Background: a 16 mm toothed belt runs on an aluminium pulley and must not climb off its side. One ring on each side of the pulley keeps it there, which makes 1,200 rings a year.

- The ring sits on a 40 mm seat against the pulley's toothed face. The pulley's rim is then rolled over it, up to 42 mm diameter, across a thickness of 1.2 mm.
- Tooth tips lie at 46.5 mm diameter, the belt's back at 49.7 mm.
- The housing round it has 57 mm diameter and leaves 4 mm sideways from the toothed face.
- The belt is polyurethane, runs at 1 m/s in both directions and may arrive slightly to one side. It must not be chafed.

The belt rubs on this ring, so it should be thin, hard-wearing and smooth. I take DC01 sheet, which forms easily, and plate it with zinc.

The outside is 51 mm. That stands 0.65 mm above the belt's back all round and keeps 3 mm from the housing. A flat ring would catch a belt that arrives off line on its edge. From 46 mm outward the rim therefore flares by 20°, which sets the lip back 0.9 mm and leads the belt in. With its thickness the flare takes about 2 mm sideways of the 4 mm there.

The rim is spun out over a former, with a 2.5 mm inner radius at the bend. The 40.2 mm hole slips over the seat, and the rolled rim covers the inner edge of the flat part. Tumbling takes off the burrs before plating.

The part in OpenSCAD (millimetres):

```openscad
// Flange. The face on z = 0 lies toward the belt.

$fn = 192;

FLANGE_OUTSIDE = 51;
FLANGE_SEAT = 40;
FLANGE_THICK = 1.21;
FLANGE_PLAY = 0.2;
// leads the belt in from 0.9 further aside
FLARE = 20;
FLARE_START = 46;
FLARE_BEND = 2.5;

hole = (FLANGE_SEAT + FLANGE_PLAY) / 2;
knee = FLARE_START / 2;
rim = FLANGE_OUTSIDE / 2;
lip = [rim, (rim - knee) * tan(FLARE)];

// Both sides of the sheet bend about one centre.
bend_outside = FLARE_BEND + FLANGE_THICK;
bend_centre = [knee - bend_outside * tan(FLARE / 2), bend_outside];
bend_steps = 10;

function bend_point(r, angle) = bend_centre + r * [sin(angle), -cos(angle)];

module section() {
    polygon(concat(
        [[hole, 0]],
        [for (i = [0 : bend_steps]) bend_point(bend_outside, FLARE * i / bend_steps)],
        [lip, lip + FLANGE_THICK * [-sin(FLARE), cos(FLARE)]],
        [for (i = [bend_steps : -1 : 0]) bend_point(FLARE_BEND, FLARE * i / bend_steps)],
        [[hole, FLANGE_THICK]]
    ));
}

module flange() {
    rotate_extrude() section();
}

flange();
```
